Each end of a prosthetic knee's axle sits in a round pocket in the side of the shell. The pocket needs a closure that keeps grit and sweat out of the bearing and can be pulled off for service. Heights are from the pocket's floor.

- Pocket: 25.6 mm bore, with a groove 26.6 mm across and 1 mm high at the floor.
- The shell outside is round about an upright axis, which lies 32 mm below the floor, and widens upward: its radius is 35.3 mm at the pocket's lower edge, 36.2 mm at axle height and at most 36.8 mm, 8.6 mm higher. The pocket is thus 4.2 mm deep at its middle, 1.9 mm at its front and rear edges and 3.3 mm at its lower edge.
- Inside stand a washer, 15 mm across, up to 1.1 mm, and a domed screw head, 9.5 mm across, up to 3.85 mm. They turn with the thigh and must not be touched.
- A tick on the shell marks the rear of the pocket at axle height.
- Stand at most 3 mm proud of the shell.
- No load but knocks; -10 to 50 °C.
- 1,600 a year, two per knee.

It must seal, snap in and survive being prised out, which points to a soft, tough plastic: injection-moulded TPU. The plug is 25.8 mm in the 25.6 mm bore, so it is squeezed all round. A bead 26.4 mm across at its foot snaps into the groove. The TPU gives enough to pass the bore and to leave the mould.

The screw head nearly fills the pocket's depth. A flush cap would leave only 0.35 mm for its roof, so I raise the middle, 19.5 mm across, by 1.3 mm. With a 1.3 mm roof the inside is then 4.2 mm high and clears the head by 0.35 mm. Outside the raised part the cap follows the shell's curve at axle height. It doesn't follow the shell's widening: its lower edge stands 0.9 mm proud, its upper part lies up to 0.6 mm deep, and the raised middle stands up to 2 mm proud, within the 3 mm allowed.

That curve fits only when the cap is turned the right way, and a round plug doesn't show it. A rib 0.9 mm wide runs from the raised middle almost to the edge, and the fitter points it at the tick.

CAD program (CadQuery, mm):

```python
"""Axle cap."""

import cadquery as cq

CAP_D, CAP_FLOOR = 25.6, 32
CAP_GROOVE_W = 1
CAP_SKIN, CAP_RISE, CAP_CENTRE_D, CAP_WALL, CAP_RIB, CAP_EDGE = 36.2, 1.3, 19.5, 1.3, 0.9, 0.4
SQUEEZE, BARB = 0.2, 0.4  # of soft plugs: on the diameter, and a side beyond the hole


def turned(profile):
    """A half section (radius, height) revolved about Z."""
    return cq.Workplane("XZ").polyline(profile).close().revolve(360, (0, 0), (0, 1))


def barrel(radius):
    """The shell's side at the knee, as the axle cap sees it."""
    return cq.Workplane("XZ", origin=(0, 0, -CAP_FLOOR)).circle(radius).extrude(20, both=True)


def cap_outside():
    raised = (
        cq.Workplane("XY")
        .circle(CAP_CENTRE_D / 2)
        .extrude(10, taper=1)
        .intersect(barrel(CAP_SKIN + CAP_RISE))
        .edges()
        .filter(lambda e: e.BoundingBox().zmin > 1)
        .fillet(CAP_EDGE)
    )
    length = CAP_D / 2 - 0.4
    rib = (  # index rib
        cq.Workplane("XY")
        .center(length / 2, 0)
        .rect(length, CAP_RIB)
        .extrude(10, taper=1)
        .intersect(barrel(CAP_SKIN + CAP_RISE))
    )
    r, bead = (CAP_D + SQUEEZE) / 2, CAP_D / 2 + BARB  # the bead snaps into the shell's groove
    return (
        turned([(0, 0), (bead, 0), (bead, CAP_GROOVE_W - 0.4), (r, CAP_GROOVE_W - 0.1), (r, 10), (0, 10)])
        .intersect(barrel(CAP_SKIN))
        .union(raised.union(rib))
    )


def cap_inside():
    room = cq.Workplane("XY")
    for d, radius in ((CAP_D - 3.6, CAP_SKIN - CAP_WALL), (CAP_CENTRE_D - 2 * CAP_WALL, CAP_SKIN + CAP_RISE - CAP_WALL)):
        room = room.add(turned([(0, 0), (d / 2, 0), (d / 2 - 0.3, 10), (0, 10)]).intersect(barrel(radius)))
    return room.combine()


result = cap_outside().cut(cap_inside())
```
